Needed: the small gear for a 6 mm coreless motor in a flying toy, two per toy, 600,000 a year.

Levels are in mm from the motor's front face. The steel spindle is 0.8 across and 4.5 long, with a straight knurl of 0.88 between 2 and 4. A fixed shoulder beside the spindle reaches up to 1. The mating wheel is acetal, with 42 teeth, module 0.3, 20° pressure angle and a profile shift of -0.3. Its axis is 7.5 away, and its teeth span 1.6 to 3.1. The reduction must be 5.25 to 1.

The gear turns at 22,600 rpm in hover and 26,000 at full drive. A blocked rotor loads it with 1.3 mN m for a tenth of a second. There is no grease, and it must never slip on the spindle.

The ratio fixes 8 teeth, and so few come out thin at the root. A profile shift of +0.3 thickens them to about 0.5 mm at the pitch circle, and cancels the wheel's shift, so the centres stay at 7.5 mm.

Nylon runs dry against acetal and has enough give for a press fit. The gear is injection moulded, with teeth and bore formed together so that they run true to each other.

At stall the tooth load is 1.3/1.2 = 1.1 N. On a tooth 0.46 mm thick at its narrowest, near the root, and 1.5 mm wide, bending is about 11 MPa, which is low for nylon.

The length is 2.8 mm, from 1.2 to 4 mm above the motor. That clears the shoulder, covers the wheel's face at both ends, and takes in the whole knurl. The bore of 0.79 mm is slightly tight on the plain spindle, and the knurl bites into it against slip. A 0.3 mm lead-in starts it straight.

The part in build123d (millimetres):

```python
"""Pinion. z = 0 is its end toward the motor, with the lead-in, 1.2 above the motor's front face."""

from math import acos, cos, pi, radians, sin, tan
from build123d import *

PINION_TIGHT = 0.01
LEAD_IN = 0.3
MODULE = 0.3
PINION_TEETH = 8
SHIFT = 0.3
BACKLASH = 0.08
PINION_ADDENDUM = 0.85
SPINDLE_D = 0.8
PINION_L = 2.8
UP = (Align.CENTER, Align.CENTER, Align.MIN)


def involute(teeth, shift, addendum, first):
    """A spur gear's outline, 20 degrees pressure angle and round roots, with a tooth at the angle first."""
    pressure, pitch_r = radians(20), MODULE * teeth / 2
    base, root, tip = pitch_r * cos(pressure), pitch_r + MODULE * (shift - 1.25), pitch_r + MODULE * (shift + addendum)
    thick = MODULE * (pi / 2 + 2 * shift * tan(pressure)) - BACKLASH / 2
    start = max(base, root + 0.25 * MODULE)
    radii = [start + (tip - start) * k / 4 for k in range(5)]
    halves = [thick / 2 / pitch_r + tan(pressure) - pressure - tan(a) + a for a in (acos(base / r) for r in radii)]
    polar = lambda r, a: (r * cos(a), r * sin(a))
    with BuildSketch() as gear:
        with BuildLine():
            for k in range(teeth):
                middle, step = radians(first) + 2 * pi * k / teeth, 2 * pi / teeth
                for hand in (-1, 1):
                    Spline([polar(r, middle + hand * half) for r, half in zip(radii, halves)])
                Line(polar(tip, middle - halves[-1]), polar(tip, middle + halves[-1]))
                ThreePointArc(polar(start, middle + halves[0]), polar(root, middle + step / 2), polar(start, middle + step - halves[0]))
        make_face()
    return gear.sketch


bore = (SPINDLE_D - PINION_TIGHT) / 2
with BuildPart() as part:
    with BuildSketch():
        add(involute(PINION_TEETH, SHIFT, PINION_ADDENDUM, 90))
    extrude(amount=PINION_L)
    Cylinder(bore, PINION_L, align=UP, mode=Mode.SUBTRACT)
    Cone(bore + LEAD_IN / 2, bore, LEAD_IN, align=UP, mode=Mode.SUBTRACT)

result = part.part
```
